- Stops and frees the flow in a short IV line, worked by one gloved hand.
- Acts on a plasticised PVC tube, Ø2.7 with a 1.2 mm bore, Shore A 80. The tube passes straight through it.
- Shut, it holds back 3.1 bar and stays shut by itself.
- Open, it leaves the bore free and stays where it is put on the tube.
- It can't come off once the line is assembled, and mustn't cut the tube.
- Thumb push: 20 N or less in use; 30 N does no harm.
- 1,000,000 a year, at the lowest cost that does the job.

One polypropylene moulding does it all: a plate with a closed keyhole, which the tube can't leave. Polystyrene is out, as the PVC's plasticiser attacks it.

The eye is 2.55 mm wide, so it grips the Ø2.7 tube lightly and leaves the bore open. A throat 4 mm long leads to the slot. At 1.1 mm, the slot squeezes the tube's two 0.75 mm walls by 27%. Against a modulus near 9 MPa that presses them together with about 2.4 MPa, nearly eight times the line's pressure. The tube's 4.6 mm² of PVC, flattened to 1.1 mm with round edges, is about 4.4 mm wide and the straight slot 7.4 mm long, so all of it is pinched.

The jaws are a 1.3 mm web with 0.3 mm rounds, which don't cut. Beside the web, arms of the full 2.8 mm thickness keep the slot from spreading. A tab 1.4 mm high gives the thumb its hold. The push still has to be measured.

The part in build123d (millimetres):

```python
"""Slide clamp."""

from build123d import *

DRAFT = 1
EDGE_R = 0.3
CLAMP_L, CLAMP_T = 25.4, 2.8
CLAMP_W = 7.5
NOSE_L, NOSE_CURVES = 5.5, [(9, 25), (3, 155)]
TAB_L, TAB_H, TAB_ROUND = 3.1, 1.4, 0.5
RECESS_W, RECESS_X, RECESS_END, RECESS_ROUND = 4.2, 2.2, 21.5, 1.9
EYE_W, EYE_X, THROAT_X, WEB_T = 2.55, 5.1, (8.5, 12.5), 1.3  # the eye grips the open tube lightly
SLOT_W, SLOT_END = 1.1, 20.5  # it squeezes the tube's two walls by 27%

half, face = CLAMP_W / 2, Plane.XY.offset(CLAMP_T / 2)
with BuildPart() as clamp:
    with BuildSketch(face):
        with BuildLine():
            nose = JernArc((NOSE_L, half), (-1, 0), *NOSE_CURVES[0])
            step = JernArc(nose @ 1, nose % 1, *NOSE_CURVES[1]) @ 1
            Polyline(step, (step.X, -half), (CLAMP_L, -half), (CLAMP_L, half), nose @ 0)
        make_face()
    extrude(amount=CLAMP_T, dir=(0, 0, -1))
    draft(clamp.faces() - clamp.faces().filter_by(Axis.Z), face, -DRAFT)

    # Thumb tab
    with BuildSketch(face):
        with Locations((CLAMP_L - TAB_L / 2, 0)):
            Rectangle(TAB_L, CLAMP_W)
    extrude(amount=TAB_H, taper=DRAFT)
    fillet(clamp.edges().group_by(Axis.Z)[-1], TAB_ROUND)

    # Eye, throat and pinching slot, in a thin web between two stiff arms
    with BuildSketch():
        jaw = [(EYE_X, EYE_W / 2), (THROAT_X[0], EYE_W / 2), (THROAT_X[1], SLOT_W / 2), (SLOT_END - SLOT_W / 2, SLOT_W / 2)]
        Polygon(*[(x, -y) for x, y in jaw], *jaw[::-1], align=None)
        with Locations((EYE_X, 0)):
            Circle(EYE_W / 2)
        with Locations((SLOT_END - SLOT_W / 2, 0)):
            Circle(SLOT_W / 2)
    extrude(amount=CLAMP_T, both=True, mode=Mode.SUBTRACT)
    for side in (Plane.XY, Plane.XY.rotated((180, 0, 0))):
        with BuildSketch(side.offset(WEB_T / 2)):
            with Locations((RECESS_END, 0)):
                RectangleRounded(RECESS_END - RECESS_X, RECESS_W, RECESS_ROUND, align=(Align.MAX, Align.CENTER))
        extrude(amount=CLAMP_T, mode=Mode.SUBTRACT)
    webs = clamp.faces().filter_by(Axis.Z).filter_by_position(Axis.Z, -WEB_T / 2 - 0.1, WEB_T / 2 + 0.1)
    fillet([edge for web in webs for edge in web.inner_wires()[0].edges()], EDGE_R)  # round jaws don't cut the tube

result = clamp.part
```
